Between a turning glass duct and a fixed condenser, a rotary evaporator needs a stationary seal that keeps air out of the vapour at up to 320 rpm and 60 °C, in water, ethanol, acetone or dichloromethane. It sits in a steel flange whose seat, 42 to 52 mm in diameter, is the datum: above it a 52 mm bore runs up 8.5 mm, of which the top 2.5 mm must stay free to centre the condenser's flat neck, 51.5 mm across; below it a 42 mm bore runs down 13.3 mm, and the polished 26 mm duct passes through the middle, with turning fingers around it up to 11.6 mm below the seat. A 48 x 2 mm rubber ring is to hold the seal in the flange and a 25 x 1.6 mm garter spring to close it on the glass; users pull it out by hand to clean it, and we need 4,000 a year.

PTFE resists all four solvents and slides on glass without grease. It does not flow like a moulding plastic, so the seal is turned from rod.

- **Lip:** it is turned to 25.7 mm, so the duct stretches it 0.15 mm a side. It points down, away from the condenser, so outside air presses it onto the glass when vacuum is drawn. At 320 rpm the glass passes at 3.14 x 0.026 x 320 / 60 = 0.44 m/s.
- **Spring groove:** PTFE creeps, and the garter spring takes up what the lip loses. Under it the lip is only about 0.6 mm thick, so it can follow.
- **Body:** a disc 51.8 mm across and 5.5 mm thick lies on the seat. Its outer groove leaves 1.7 mm for the 2 mm rubber ring, a squeeze that holds the seal yet lets a hand pull it out.
- **Bead:** 0.4 mm high and 0.4 mm wide at the top, it gathers the condenser's pressure on a narrow line. Above it 2.6 mm of flange remains to centre the neck.

The model, in FreeCAD:

```python
"""Vacuum seal. Z points up, toward the condenser; the flange's seat lies at z = 3.5."""

import FreeCAD as App
import Part
from FreeCAD import Vector

DUCT_D = 26
SEAL_SEAT = 3.5
SEAL_FACE = 9
LIP_R, LIP_GROOVE = DUCT_D / 2 - 0.15, (26.9, -3, 2)  # as turned; the duct stretches it
SEAL_OUT = [(13.9, -3.5), (13.9, -1), (14.3, SEAL_SEAT), (25.9, SEAL_SEAT), (25.9, SEAL_FACE), (22.6, SEAL_FACE), (22.2, SEAL_FACE + 0.4)]  # the condenser seats on a bead
SEAL_IN = [(LIP_R, -3.5), (LIP_R, -1.5), (13.5, SEAL_SEAT), (13.5, SEAL_FACE), (21.4, SEAL_FACE), (21.8, SEAL_FACE + 0.4)]
SEAL_GROOVE = (48.6, 4.9, 2.65)  # diameter, z, width


def turned(section):
    points = [Vector(r, 0, z) for r, z in section]
    face = Part.Face(Part.makePolygon(points + points[:1]))
    return face.revolve(Vector(0, 0, 0), Vector(0, 0, 1), 360)


def tube(bore, d, length, z=0):
    return turned([(bore / 2, z), (d / 2, z), (d / 2, z + length), (bore / 2, z + length)])


seal = turned(SEAL_OUT + SEAL_IN[::-1])
for d, z, w in (SEAL_GROOVE, LIP_GROOVE):
    seal = seal.cut(tube(d, d + 6, w, z))

result = seal
Part.show(result)
```
